Dust and drips must not fall into an open column top. The datum is the centre of that top, with x pointing to the rear. The opening reaches 90 mm to front and rear and 150 mm to each side.

In front, a level plate continues the top as far as x = -396. There the back wall of a hollow head begins, 320 mm wide, which leans forward as it rises, 55° from level. Its lowest 88 mm are open. The cover should close the corner behind that wall too, with a gap of no more than 5 mm. Behind, the column ends at x = 200.

Two M6 posts stand 120 mm high at x = -130 and x = 130, on the centre line. There is no load but its own weight and a hand during cleaning. It must come off with one hex key. We build 30 machines a year.

Nothing loads this piece, so thin sheet will do: 1.5 mm DC01, laser-cut, folded and powder coated. The flat top rests on the two posts with a 6.6 mm hole over each. Three walls hang 120 mm down to the column: two sides and the rear.

It is 320 mm wide, like the leaning wall, and runs from x = -478 to x = 175, well past the opening. The front has no wall of its own. Instead the sides are cut at about 55°, so they follow the leaning wall with a gap of 1 to 3 mm.

The top overhangs the front post by 348 mm. The deep side walls stiffen it there, so a third post isn't needed. The folded corners stay open by about 2 mm, which is acceptable against falling dust and saves welding.

The part in CadQuery (millimetres):

```python
"""Top cover, drawn upside down: the flat top lies on z = 0, with the walls up and x to the rear.

The origin is the middle of the top's outer face, at x = -151.7 and 121.5 above the centre of the column's top.
The places of head, column and posts below count z from the floor, with the column's top at 2500.
"""

import math
import cadquery as cq

FACE_CENTRE = (-818, 0, 2262)  # middle of the head's sloping face
SLANT = 55  # the head's leaning back wall, from level
M6_CLEAR = 6.6
EDGE_BREAK = 0.3

COLUMN_TOP = 2500
HEAD_Y = 160
HEAD_LENGTH = 482


def head_point(up, out):
    """x and z of a point of the head, from its face's middle."""
    c, s = math.cos(math.radians(SLANT)), math.sin(math.radians(SLANT))
    return FACE_CENTRE[0] - up * c - out * s, FACE_CENTRE[2] + up * s - out * c


def back_point(z):
    """Where the head's sloping back reaches this height."""
    return head_point((z - head_point(0, -HEAD_LENGTH)[1]) / math.sin(math.radians(SLANT)), -HEAD_LENGTH)


SHEET = 1.5
TOP_COVER_HEIGHT, TOP_COVER_END = 120 + SHEET, 175
TOP_COVER_START = back_point(COLUMN_TOP + TOP_COVER_HEIGHT)[0] + 3
TOP_COVER_SLOPE = TOP_COVER_HEIGHT / math.tan(math.radians(SLANT))
TOP_COVER_LENGTH = TOP_COVER_END - TOP_COVER_START
TOP_COVER_MIDDLE = (TOP_COVER_START + TOP_COVER_END) / 2
TOP_COVER_POSTS = [(x - TOP_COVER_MIDDLE, 0) for x in (-130, 130)]

inner, outer = SHEET, 2 * SHEET  # radii of the bends

# The flat part of the base
x0, x1 = -TOP_COVER_LENGTH / 2, TOP_COVER_LENGTH / 2 - outer
y1 = HEAD_Y - outer
x = (x0 + x1) / 2

end = -TOP_COVER_LENGTH / 2
slope = (
    cq.Workplane("XZ", origin=(0, HEAD_Y, 0))
    .polyline([(end, 2 * SHEET), (end + TOP_COVER_SLOPE, TOP_COVER_HEIGHT), (end, TOP_COVER_HEIGHT)])
    .close()
    .extrude(2 * HEAD_Y)
)


def tray_wall(place, length):
    """A bend and its leg, along y, with the edges of its rim and its ends broken."""
    k = math.sqrt(0.5)
    wall = (
        cq.Workplane("XZ", origin=(0, length / 2, 0))
        .moveTo(0, 0)
        .threePointArc((outer * k, outer - outer * k), (outer, outer))
        .lineTo(outer, TOP_COVER_HEIGHT)
        .lineTo(inner, TOP_COVER_HEIGHT)
        .lineTo(inner, outer)
        .threePointArc((inner * k, outer - inner * k), (0, SHEET))
        .close()
        .extrude(length)
        .cut(cq.Workplane(obj=slope.val().moved(place.inverse)))  # the sides follow the head's back
    )
    rim = wall.edges("|Y and >Z").vals()
    ends = [edge for edge in wall.edges("not |Y").vals() if not math.isclose(edge.Length(), SHEET, abs_tol=1e-6)]
    wall = wall.newObject(rim + ends).chamfer(EDGE_BREAK)
    return cq.Workplane(obj=wall.val().moved(place))


# For each wall: the middle of the line where its bend starts (x points outward), and its length
walls = [
    (cq.Location((x1, 0, 0)), 2 * y1),
    (cq.Location((x, y1, 0), (0, 0, 1), 90), x1 - x0),
    (cq.Location((x, -y1, 0), (0, 0, 1), -90), x1 - x0),
]

result = (
    cq.Workplane("XY")
    .moveTo(x, 0)
    .rect(x1 - x0, 2 * y1)
    .pushPoints(TOP_COVER_POSTS)
    .circle(M6_CLEAR / 2)
    .extrude(SHEET)
    .edges("|Y and <X")
    .chamfer(EDGE_BREAK)
)
for place, length in walls:
    result = result.union(tray_wall(place, length))
```
